Three of these idler gears share the load in a 5:1 reducer, which makes 30,000 a year. Each runs on a 6 mm hardened pin, 11.25 mm from the main axis, on a 6 x 9 x 8 needle cage that is 7.6 mm wide, and meshes with an 18-tooth sun and a 72-tooth ring, both of module 0.5 and 20° with 0.02 mm taken off their teeth for backlash. It has 8.3 mm between two washers, turns at up to 1,600 rpm in grease and takes 207 N at each mesh at peak, so 415 N on its bearing; the output's backlash must stay under 30 arcmin.

Half the difference between ring and sun gives 27 teeth. At peak, with the full width in mesh, the flanks against the sun see about 475 × √(207 / (8 × 9) × 5/3) = 1,040 MPa, which calls for a hard surface on a tough core. I take 16MnCr5, turned, hobbed and carburised.

The 9 mm bore is the needles' outer race, so it is ground after hardening, as are both faces. Between the bore and the tooth roots 1.6 mm of rim remains. The teeth stay unground. Thinned by 0.02 mm, they give each mesh 0.04 mm of play. With 0.01 mm in the needles, the output moves (0.04 + 0.01) / 11.25, or 15 arcmin, which leaves half the limit for distortion in hardening.

A width of 8 mm leaves 0.3 mm of float and shuts in the cage.

CAD program (CadQuery, mm):

```python
"""Planet."""

from math import acos, cos, pi, radians, sin, tan
import cadquery as cq

EDGE = 0.3  # broken edges
MODULE = 0.5
PRESSURE_ANGLE = 20.0
PLANET_TEETH = 27
DEDENDUM = 1.25 * MODULE
THINNING = 0.02  # off each tooth, half of a mesh's backlash
TOOTH_EDGE = 0.2
ROOT_ROUND = 0.2  # height of the rounded root, half of it in an internal gear
OVERRUN = 0.05  # of a tooth form past its blank
CAGE_D = 9.0  # H6 in the planet
PLANET_W = 8.0


def polar(r, angle):
    return r * cos(angle), r * sin(angle)


def tip_d(teeth):
    return MODULE * (teeth + 2)


def tooth_form(teeth, thinning, internal=False):
    """One pitch of an involute outline, as (radius, angle): a flank from foot to top, the crest and the root.
    An internal gear's space has the form of a tooth. Both forms run a little past the blank."""
    pitch_r = MODULE * teeth / 2
    base_r = pitch_r * cos(radians(PRESSURE_ANGLE))
    width = pi * MODULE / 2 + (thinning if internal else -thinning)
    if internal:
        foot, crest = pitch_r - MODULE, pitch_r + DEDENDUM
        root, top = foot - OVERRUN, crest - ROOT_ROUND / 2
    else:
        root, top = pitch_r - DEDENDUM, pitch_r + MODULE + OVERRUN
        foot, crest = root + ROOT_ROUND, top + OVERRUN

    def involute(r):
        pressure = acos(min(base_r / r, 1))
        return tan(pressure) - pressure

    radii = [foot + (top - foot) * i / 5 for i in range(6)]
    flank = [(r, width / (2 * pitch_r) + involute(pitch_r) - involute(r)) for r in radii]
    return flank, (crest, 0), (root, pi / teeth)


def gear_outline(teeth, thinning, internal=False):
    """The toothed outline, with a tooth (or an internal gear's space) on +X."""
    flank, (crest, _), (root, half_pitch) = tooth_form(teeth, thinning, internal)
    outline = cq.Workplane("XY").moveTo(*polar(flank[0][0], -flank[0][1]))
    for k in range(teeth):
        mid = 2 * half_pitch * k
        rising = [polar(r, mid - a) for r, a in flank]
        falling = [polar(r, mid + a) for r, a in reversed(flank)]
        next_foot = polar(flank[0][0], mid + 2 * half_pitch - flank[0][1])
        outline = (
            outline.spline(rising[1:], includeCurrent=True)
            .threePointArc(polar(crest, mid), falling[0])
            .spline(falling[1:], includeCurrent=True)
            .threePointArc(polar(root, mid + half_pitch), next_foot)
        )
    return outline.close()


blank = (
    cq.Workplane("XY")
    .circle(tip_d(PLANET_TEETH) / 2)
    .extrude(PLANET_W)
    .edges("%CIRCLE")
    .chamfer(TOOTH_EDGE)
    .faces(">Z")
    .workplane()
    .hole(CAGE_D)
    .edges(cq.selectors.RadiusNthSelector(0))
    .chamfer(EDGE)
)
planet = blank.intersect(gear_outline(PLANET_TEETH, THINNING).extrude(PLANET_W))

result = planet
```
